Three sprung contact bridges must be pushed open together by one cam. Design the piece between them.

Datum: switch axis and the base's rear face, Z forward.

- Bridges at X -16, 0, 16, each 8 wide. At OFF their front faces are at Z 17.2, and each pushes forward with 20 N.
- Cam: two lobes on opposite sides of the axis, on a 10 mm mean radius, 3.4 wide. At OFF they bear at Z 44.5 on the X axis. The cam turns 90 degrees, its ramps slope at about 33 degrees, and it lets the piece rise 4.5 mm.
- Guides in the base: slots 11.6 x 3.9 at each pole, below Z 39. Covers leave a gap 4 mm wide along X above them.

The bridges are live at 400 V and arc beside the piece; the cam side must stay insulated. One per switch, 50,000 a year.

A comb fits the space: one bar under the cam and a leg down each slot. Arcs and 400 V call for an insulator that soon goes out by itself if it catches fire, so it is moulded in PA6-GF30 V0, parted along its middle plane.

The legs are 10.8 x 3.2 mm and 22.3 mm long. They run in the base's slots, cover the full width of each bridge, and keep the bar well away from live copper.

The bar's back is rounded to a 1.6 mm radius, so it meets the ramps and the flat of the cam along a line and not on an edge. The cam bears at X ±10 while the outer bridges push at ±16. That gives 20 N x 6 mm = 120 N mm in a bar 5 mm deep and 3.2 mm thick, about 10 MPa. The bar therefore hardly bends, and the three poles open together.

CAD program (build123d, mm):

```python
"""Carrier. A comb: its round back rides on the cam, and each leg pushes a bridge off its contacts."""

from build123d import *

PITCH = 16
BRIDGE_T = 2.5
STRIP_Z = 22.3
TIP_H = 0.8
GAP = 3.5
BRIDGE_Z = STRIP_Z - 2 * TIP_H - GAP - BRIDGE_T
LEG_W, LEG_T, BAR_Z, CAM_Z = 10.8, 3.2, 39.5, 44.5


def span(x0, x1, y0, y1, mode=Mode.ADD):
    """A rectangle given by its edges."""
    with Locations(((x0 + x1) / 2, (y0 + y1) / 2)):
        Rectangle(abs(x1 - x0), abs(y1 - y0), mode=mode)


edge, top = PITCH + LEG_W / 2, CAM_Z - LEG_T / 2
with BuildPart() as carrier:
    with BuildSketch(Plane.XZ):
        span(-edge, edge, BAR_Z, top)
        with GridLocations(PITCH, 0, 3, 1):
            span(-LEG_W / 2, LEG_W / 2, BRIDGE_Z + BRIDGE_T, BAR_Z)
    extrude(amount=LEG_T / 2, both=True)
    with BuildSketch(Plane.YZ), Locations((0, top)):
        Circle(LEG_T / 2)
    extrude(amount=PITCH, both=True)

result = carrier.part
```
